- Drawer for the lead plates that trim a blimp's weight and pitch. It is pulled out by hand through a hatch astern.
- Holds up to 900 g of lead, shared between a fore and an aft place.
- Datum: x aft from the front bulkhead, which stops the drawer; z up from the floor.
- Entrance: opening 64.6 wide and 23.6 high in a 3 thick bulkhead, front face at x 111.5. The drawer must latch there by itself, and stay in if the gondola stands on its tail.
- Runners each side: 64.6 apart, 7 high, from x 0 to 111.5.
- Behind the bulkhead the hatch rises aft at 21° from the floor, starting near x 115.
- One drawer a year, indoors.

Lead is dense but the opening is low, so the box fills it: 64 × 23 mm, and 92 mm long. Two cells, 43 × 60 × 21 mm each, take plates of 42 × 58 mm. Full, that is 2 × 42 × 58 × 21 mm³, or about 1.15 kg of lead, above the need. Walls and floor are 2 mm.

Two ears, 40 mm long and 1.6 mm thick, run aft through the opening. Each has a barb that hooks 0.8 mm over the bulkhead's front face and rides above the runner. To free it, the ear bends inward by 0.8 mm at the barb, a strain of about 0.5%, which ABS takes repeatedly. The barb's front is a ramp, so the drawer latches when pushed home. Ridges at the ends give the fingers a hold.

The ears' undersides rise at 45° behind the bulkhead, which keeps them clear of the hatch.

It is printed upright, so the layers run along the ears and bending doesn't pull them apart.

The model, in CadQuery:

```python
"""Ballast box. Drawer for 1150 g of lead plates, 42 x 58, in a fore and an aft cell that set the pitch; its nose is at x = 0, and x points forward here, so places aft of it are negative.
A pinch on both ears frees their barbs from the aft bulkhead, and it slides out aft."""

import cadquery as cq

PLY = 3
PLAY = 0.2  # between the barbs and the bulkhead
BULKHEAD_X = [-14.5, 100]  # aft faces of the aft and the front bulkhead, x forward from the gondola's own origin
RUNNER_H = 7
BALLAST_SIZE, BALLAST_WALL, BALLAST_PLAY = (92, 64, 23), 2, 0.3  # a drawer on the centre line
EAR_L, EAR_T, BARB, BARB_L, GRIP_L = 40, 1.6, 0.8, 5, 3  # its two latches
BAY_FROM, BAY_TO = BULKHEAD_X[0] + PLY, BULKHEAD_X[1]  # between the bulkheads

length, width, height = BALLAST_SIZE
side, catch, tip = width / 2, BAY_FROM + PLAY - BAY_TO, -length - EAR_L
rise = BALLAST_PLAY + BARB
barb = (  # it passes over the runner
    cq.Workplane("XY")
    .workplane(offset=RUNNER_H)
    .polyline([(catch, side), (catch + BARB_L, side), (catch, side + rise)])
    .close()
    .extrude(height - RUNNER_H)
    .cut(
        cq.Workplane("YZ")
        .workplane(offset=catch)
        .polyline([(side, RUNNER_H), (side + rise, RUNNER_H), (side + rise, RUNNER_H + 2 * rise)])
        .close()
        .extrude(BARB_L)
    )
)
ear = (  # with a ridge for the finger
    cq.Workplane("XY")
    .polyline([
        (-length, side),
        (-length, side - EAR_T),
        (tip, side - EAR_T),
        (tip, side + EAR_T),
        (tip + GRIP_L, side + EAR_T),
        (tip + GRIP_L, side),
    ])
    .close()
    .extrude(height)
)
latch = ear.union(barb)
cells = (
    cq.Workplane("XY", origin=(-length / 2, 0, BALLAST_WALL))
    .rarray((length - BALLAST_WALL) / 2, 1, 2, 1)
    .rect((length - 3 * BALLAST_WALL) / 2, width - 2 * BALLAST_WALL)
    .extrude(height)
    .edges("|Z")
    .fillet(2)
)
slope = (  # the ears rise clear of the hatch
    cq.Workplane("XZ")
    .polyline([(catch - PLY, 0), (tip, catch - PLY - tip), (tip, 0)])
    .close()
    .extrude(width, both=True)
)
box = (
    cq.Workplane("XY", origin=(-length / 2, 0, 0))
    .box(length, width, height, centered=(True, True, False))
    .edges("|Z and >X")
    .chamfer(1)  # lead-in
    .cut(cells)
    .union(latch)
    .union(latch.mirror("XZ"))
    .cut(slope)
)

result = box
```
